This part holds a 4.2 kg battery pack down on its sliding tray in a delivery robot. The pack is 240 mm long, 180 mm wide and 89 mm high, with edges rounded to 4 mm. From the pack's centre, M4 studs rise from the flat tray at 138 mm to the front and rear. Two plugs, 22 mm wide, leave the rear end 45 mm each side of the middle. Frame tubes pass 98 mm above the tray as it slides in. A sponge pad, 3 mm thick and 200 mm long, goes between pack and part. Dropping off a threshold jolts the pack upward with up to 5 g, or 206 N. Sixty are needed a year.

One bent strip over the middle of the pack reaches both studs and passes between the plugs: they leave 68 mm, and the strip is 40 mm wide. I laser-cut it from 2 mm 5052 sheet, which bends cleanly and needs no tool of its own.

- The legs stand 242 mm apart inside, 1 mm clear of the pack at each end.
- The top runs 2 mm above the pack, so the 3 mm pad is squeezed by 1 mm and the pack can't rattle.
- The outside height is 93 mm, which leaves 5 mm under the frame.
- The 2 mm inside bends stay clear of the pack's 4 mm edges.

The stiff pack loads the strip at the pad's ends, 38 mm inside the studs. Even if the section at a stud's hole took all the bending, 103 N × 38 mm on 35.5 × 2 mm gives about 165 MPa, below the sheet's yield of some 190 MPa. Each foot has a 4.5 mm hole for its stud.

The model, in CadQuery:

```python
"""Battery strap."""

import cadquery as cq

BATTERY = (180, 240, 89)
STUD_REACH = 138
STRAP_W = 40
STRAP_GAP = 2
SHEET_T = 2
BOTH = (-1, 1)
CLEAR = {3: 3.4, 4: 4.5, 8: 9}


def bend_edges(body, levels):
    """The sharp bend edges at the given heights, without those at the ends of the feet."""
    return body.edges("|X").filter(
        lambda e: abs(e.Center().y) < STUD_REACH and any(abs(e.Center().z - z) < 0.01 for z in levels)
    )


def make_battery_strap():
    end, leg, top = STUD_REACH + 11, (BATTERY[1] + SHEET_T) / 2 + 1, BATTERY[2] + STRAP_GAP
    inner, outer = leg - SHEET_T / 2, leg + SHEET_T / 2
    strap = (
        cq.Workplane("YZ")
        .polyline([
            (-end, 0), (-inner, 0), (-inner, top), (inner, top), (inner, 0), (end, 0),
            (end, SHEET_T), (outer, SHEET_T), (outer, top + SHEET_T),
            (-outer, top + SHEET_T), (-outer, SHEET_T), (-end, SHEET_T),
        ])
        .close()
        .extrude(STRAP_W / 2, both=True)
    )
    # the inside radius is one thickness
    strap = bend_edges(strap, (SHEET_T, top)).fillet(SHEET_T)
    strap = bend_edges(strap, (0, top + SHEET_T)).fillet(2 * SHEET_T)
    holes = (
        cq.Workplane("XY")
        .pushPoints([(0, s * STUD_REACH) for s in BOTH])
        .circle(CLEAR[4] / 2)
        .extrude(8, both=True)
    )
    return strap.cut(holes)


result = make_battery_strap()
```
